Each finger of a robot's gripper has two 6 mm stainless steel cheeks with outer faces 56 mm apart, and this part joins them along their rear edges into one stiff finger. From the finger's pivot, with x away from the other finger and y toward the tip, those edges run through (24, −8), (24, 72), (−6, 255), (0, 285) and (−11, 309). The object pushes the tip outward with up to 2.3 kN at y = 289, and a link holds the finger at y = 107, where the cheeks are 36 mm deep. A notch in their front edges leaves them 15 mm deep at y = 241 and 9.4 mm at y = 251, and the teeth below it leave 21.2 mm at y = 223. The gripper works in rain and dirt; 24 are needed a year.

The finger bends most at the link, with 2,300 N × 182 mm = 420 Nm. A strip across the cheeks' rear edges turns two loose plates into a channel, and puts metal where the compression is. With 3 mm sheet the section reaches about 93,000 mm⁴, and the strip's outer face, 15 mm from the neutral axis, sees about 70 MPa.

The finger is weakest at the notch, though. At y = 251 it bears 2,300 N × 38 mm = 87 Nm. On cheeks 9.4 mm deep that meets only about 3,600 mm⁴, and their front edges, 8.5 mm from the neutral axis, would see about 205 MPa. Grade 304 yields at about 210 MPa, so nothing would be left in hand. Before any finger is made, the cheeks' designer must therefore make the notch 4 mm shallower over its whole width. That leaves the cheeks 13.4 mm deep and gives about 8,100 mm⁴, so the front edges, now 10.9 mm from the neutral axis, see about 118 MPa. The strip follows the rear edges, so its shape stays the same.

The strip is 56 mm wide, flush with the cheeks' outer faces, so the seams can be welded from outside. It follows the edges in three bends of 4 mm inside radius.

Three slots of 5 × 40 mm cross it between the middle bend and the link, where the bending moment is less than half its peak. The section is smaller there too: at the top slot, y = 241, 16 mm of the strip's width is left, and with the shallower notch 110 Nm on about 12,000 mm⁴ gives its outer face about 100 MPa. At the middle slot, y = 223, the teeth take their share of the cheeks, and 152 Nm on about 15,500 mm⁴ gives about 115 MPa. That is more than at the link, but still only 55% of yield.

Grade 304 welds to the cheeks and needs no paint, which the jaws would lose. The blank and its slots are laser cut, then bent.

The model, in CadQuery:

```python
"""Finger back."""

import cadquery as cq

FINGER_W = 56
FINGER_T = 3
FINGER_BACK = [(27, -8), (27, 72), (-3, 255), (3, 285), (-8, 310)]
Z = cq.Vector(0, 0, 1)


def other_face(line, thick):
    """The line that lies one thickness to the left."""
    points = [cq.Vector(*p) for p in line]
    lefts = [Z.cross((b - a).normalized()) for a, b in zip(points, points[1:])]
    moved = [p + (m + n) * (thick / (1 + m.dot(n))) for p, m, n in zip(points, lefts[:1] + lefts, lefts + lefts[-1:])]
    return [(p.x, p.y) for p in moved]


def bent(line, thick, radius, width):
    """A bent sheet that lies to the left of the line, with that inside radius."""
    points, far = [cq.Vector(*p) for p in line], other_face(line, thick)
    left = [(b - a).cross(c - b).z > 0 for a, b, c in zip(points, points[1:], points[2:])]
    sheet = cq.Workplane("XY", origin=(0, 0, -width / 2)).polyline(line + far[::-1]).close().extrude(width)
    for near_corner, far_corner, turn in zip(line[1:], far[1:], left):
        outer, inner = (near_corner, far_corner) if turn else (far_corner, near_corner)
        for corner, r in ((outer, radius + thick), (inner, radius)):
            sheet = sheet.edges("|Z").edges(cq.NearestToPointSelector((*corner, 0))).fillet(r)
    return sheet


knee, wrist = cq.Vector(*FINGER_BACK[1]), cq.Vector(*FINGER_BACK[2])
face = cq.Plane(origin=wrist, xDir=knee - wrist, normal=Z.cross(wrist - knee))
slots = (
    cq.Workplane(face)
    .pushPoints([(along + 2.5, 0) for along in (14, 29, 44)])
    .slot2D(40, 5, 90)
    .extrude(FINGER_T)
)

result = bent(FINGER_BACK, FINGER_T, 4, FINGER_W).cut(slots)
```
